Three feet stand on the face of a dish antenna and carry the struts that hold its feed. The dish is a paraboloid of 400 mm focal length with a thin metal skin that can't be welded or drilled here.

- Foot centre: 220 mm from the dish's axis.
- Two aluminium tubes of 12.7 mm are welded to the top of each foot, on a plane 44 mm above the paraboloid's vertex. Their centres lie 9 mm either side of the foot's middle, and they lean 31° from the dish's axis.
- Load at launch: up to 150 N, in any direction.
- Sunlight and vacuum.
- Yearly need: 6.

Since the skin allows neither weld nor screw, the foot is bonded to the dish and welded to the tubes. A slice of 38.1 mm round bar in 6061-T6 does both.

At 220 mm the dish has risen 30.25 mm and slopes at atan(220/800) = 15.4°. The saw cuts the underside to that slope and the top square, with 13.45 mm between them at the middle. The dish is slightly hollow, about 0.2 mm over the width of the foot. The height leaves 0.3 mm of adhesive in the middle and 0.07 mm at the rim, so a flat cut is good enough and nothing has to be machined to the curve.

The bond covers 1,180 mm², so 150 N straight up or along the dish is 0.13 MPa. Sideways at the top, 13.75 mm above the dish, the same load also tilts the foot and pulls the bond's edge with about 0.4 MPa, which is still little for a structural epoxy. On top, at least 3.5 mm remains outside the tubes for the weld bead. The foot is painted after welding, all but its underside, and bonded last, so that the adhesive grips bare metal and never meets the weld's heat.

CAD program (build123d, mm):

```python
"""Feed foot. The origin is the middle of its sloping underside, 220 mm from the dish's axis and 30.55 mm above the vertex; x points away from that axis, z along it."""

import math
from build123d import *

DISH_FOCUS = 400
FEED_FOOT_R = 220
FEED_FOOT_D = 38.1
FEED_FOOT_TOP = 44
ON_BASE = (Align.CENTER, Align.CENTER, Align.MIN)
CENTRE = [(0, 0)]


def boss(d, z0, z1, at=CENTRE, on=Plane.XY, mode=Mode.ADD):
    with Locations(on), Locations(*[(x, y, min(z0, z1)) for x, y in at]):
        Cylinder(d / 2, abs(z1 - z0), align=ON_BASE, mode=mode)


def parabola(r):
    return r * r / (4 * DISH_FOCUS)


FEED_FOOT_SLOPE = math.degrees(math.atan(FEED_FOOT_R / (2 * DISH_FOCUS)))
FEED_FOOT_H = FEED_FOOT_TOP - parabola(FEED_FOOT_R) - 0.3

with BuildPart() as foot:
    boss(FEED_FOOT_D, -10, FEED_FOOT_H)
    split(bisect_by=Plane((0, 0, 0), z_dir=Vector(0, 0, 1).rotate(Axis.Y, -FEED_FOOT_SLOPE)), keep=Keep.TOP)

result = foot.part
```
